- Job: the inner end of a drone's folding arm, turning on an upright post. 240 a year.
- Datum: the post's axis where it crosses the arm's axis; x runs out along the arm.
- Arm tube: 25 mm outside, 23 mm inside, starting at x = 10. An upright 3 mm hole is drilled through it at x = 22.
- Post: 8 mm, in two pressed-in flanged bushes, 10 mm outside and 4.3 mm deep. Their 24 mm flanges face each other 26.8 mm apart.
- Through the joint, past the post, run two 3.2 mm wires, a 2.2 mm lead and, in one arm, a 1.8 mm coaxial lead.
- A 6 mm pillar stands at x = -9, 19 mm to the side towards which the arm swings by 45 degrees. Other arms swing 135 degrees, clear of pillars.
- Load: 69 N of lift at the rotor, 425 mm beyond a lock that is 32 mm from the post. A disc spring also presses on each bush flange, towards the eye, with 1,050 N.
- Outdoors, damp, -20 to +40 °C.

The lever turns 69 N of lift into 69 x 425 / 32 = 920 N along the post, so the eye needs firm faces under the bush flanges and a strong metal. I turn it from 7075 bar, 30 mm across, and mill two flats 26.8 mm apart from one zero, so that they stay parallel. Each flat is about 13 mm wide. The 920 N spread over some 210 mm², about 4.4 MPa from the lift alone. With the disc spring's 1,050 N a face bears 1,970 N at most, about 9.4 MPa, which is little for 7075.

An 18 mm bore runs right through for the wires. It leaves 5 mm on each side of the post, enough for a 3.2 mm wire, and still 4.4 mm of metal at the shallowest point of each bush seat.

The spigot is 22.7 mm across and 20 mm long; 0.3 mm of play in the tube's raw bore is room for glue. The pin hole lies in the spigot's middle part. The body's flank stands 1 mm clear of the pillar, and the tail, which ends 14 mm behind the post, swings away from it. Bush seat and pin hole are made in a jig.

CAD program (build123d, mm):

```python
"""Pivot eye."""

from build123d import *

BOND_RAW = 0.3
TUBE_D = 25
TUBE_WALL = 1
SPIGOT_D = TUBE_D - 2 * TUBE_WALL - BOND_RAW
ROOT_D, ROOT_FLATS = 30, 26.8
EYE_TAIL, EYE_NOSE, EYE_SPIGOT, EYE_BORE = 14, 10, 20, 18
PIN_D = 3
PIN_IN = 12
BUSH_D = 10


def outline(points, plane=Plane.XY):
    """A closed sketch through (x, y) or (x, y, corner radius)."""
    with BuildSketch(plane) as sketch:
        Polygon(*[p[:2] for p in points], align=None)
        for x, y, radius in (p for p in points if len(p) > 2 and p[2]):
            fillet(sketch.vertices().sort_by_distance((x, y, 0))[0], radius)
    return sketch.sketch


def half_section(profile, axis="Z"):
    """The sketch that is revolved, from (radius, length) points."""
    return outline(profile if axis == "Z" else [(p[1], *p[:1], *p[2:]) for p in profile], Plane.XZ)


def root_flats(start, end):
    with Locations(*[((start + end) / 2, 0, side * (ROOT_FLATS / 2 + 2)) for side in (1, -1)]):
        Box(end - start, ROOT_D, 4, mode=Mode.SUBTRACT)


EYE_END = EYE_NOSE + EYE_SPIGOT
PIVOT_EYE = [(EYE_BORE / 2 + 1, -EYE_TAIL), (ROOT_D / 2 - 1, -EYE_TAIL), (ROOT_D / 2, 1 - EYE_TAIL), (ROOT_D / 2, EYE_NOSE), (SPIGOT_D / 2, EYE_NOSE),
             (SPIGOT_D / 2, EYE_END - 0.7), (SPIGOT_D / 2 - 0.7, EYE_END), (EYE_BORE / 2 + 0.7, EYE_END), (EYE_BORE / 2, EYE_END - 0.7), (EYE_BORE / 2, 1 - EYE_TAIL)]

with BuildPart() as part:
    revolve(half_section(PIVOT_EYE, "X"), Axis.X)
    root_flats(-EYE_TAIL, EYE_NOSE)
    Hole(BUSH_D / 2)
    with Locations((EYE_NOSE + PIN_IN, 0, 0)):
        Hole(PIN_D / 2)

result = part.part
```
